In a robot arm's wrist fork, a round window of 55 mm gives access to screws during assembly. Afterwards it must be closed against spray and soil. 1,500 a year.

Datum: the wrist's tilt axis; x forward, z up.
- The window is centred on z = 0, in a wall between two cheeks 66 mm apart.
- Seen from the side, the wall is flat at x = -62 up to z = ±17, slopes back at 45° to x = -75 at z = ±30, then runs straight up and down. Its corners are rounded by 2 mm.
- Two M3 threads are at x = -75, z = ±38, midway between the cheeks.
- The wrist body's rear corners sweep a radius of 59 mm. At full tilt, other corners reach x = -72 at z = ±45.
- Rarely opened; no load.

The closure has to follow a wall with four 45° breaks and stay thin, because the wrist passes close by. I choose 1.21 mm DC01 sheet, laser-cut, bent four times and powder-coated against the damp. The front of its nose then lies 60.8 mm from the tilt axis, about 2 mm clear of the sweeping corners.

At 64 mm wide it drops between the cheeks with 1 mm on either side and overlaps the window by 4.5 mm. It runs to z = ±45, which leaves room for a 3.4 mm hole over each thread, beyond the slopes. The inside bend radius is 2 mm, like the wall's corners. A flat gasket would not follow the bends well, and the plate is seldom removed, so it is bedded in sealant.

The part in FreeCAD (millimetres):

```python
"""Crotch plate. Bedded in sealant, it closes the window through which the fork is screwed to its reducer."""

import FreeCAD as App
import Part
from FreeCAD import Vector

THIN_SHEET = 1.21
CLEARANCE = {2.5: 2.9, 3: 3.4, 4: 4.5, 5: 5.5, 6: 6.6, 12: 13.5}
FORK_GAP = 33
CROTCH_NOSE, CROTCH_ROOT = (-62, 17), (-75, 30)  # x and z of the crotch's two breaks
CROTCH_SCREW_Z, CROTCH_PLATE_Z, CROTCH_PLATE_WIDTH = 38, 45, 2 * FORK_GAP - 2
BEND_R = 2
FRONT, LEFT = Vector(1, 0, 0), Vector(0, 1, 0)

CROTCH_SCREWS = [Vector(CROTCH_ROOT[0], 0, z) for z in (CROTCH_SCREW_Z, -CROTCH_SCREW_Z)]


def crotch_line(reach=80):
    """The fork's crotch in x and z; its slopes clear the tilted gear unit."""
    upper = [CROTCH_NOSE, CROTCH_ROOT, (CROTCH_ROOT[0], reach)]
    return [(x, -z) for x, z in upper[::-1]] + upper


def folded(line, thickness, width):
    """A strip on the left of a line in x and z, bent at its corners."""
    points = [Vector(x, 0, z) for x, z in line]
    ways = [(b - a).normalize() for a, b in zip(points, points[1:])]
    normals = [Vector(-way.z, 0, way.x) for way in ways]
    far = [p + (a + b) * (thickness / (1 + a.dot(b))) for p, a, b in zip(points, normals[:1] + normals, normals + normals[-1:])]
    section = Part.Face(Part.makePolygon(points + far[::-1] + points[:1]))
    strip = section.translated(LEFT * (-width / 2)).extrude(LEFT * width)
    inner, outer = [], []
    for k in range(1, len(points) - 1):
        left_turn = ways[k - 1].cross(ways[k]).y < 0
        inner.append(far[k] if left_turn else points[k])
        outer.append(points[k] if left_turn else far[k])
    for corners, radius in ((inner, BEND_R), (outer, BEND_R + thickness)):
        edges = [e for e in strip.Edges if any((e.CenterOfMass - c).Length < 0.001 for c in corners)]
        strip = strip.makeFillet(radius, edges)
    return strip


plate = folded(crotch_line(CROTCH_PLATE_Z)[::-1], THIN_SHEET, CROTCH_PLATE_WIDTH)
holes = [Part.makeCylinder(CLEARANCE[3] / 2, THIN_SHEET + 2, p - FRONT, FRONT) for p in CROTCH_SCREWS]

result = plate.cut(holes)
Part.show(result)
```
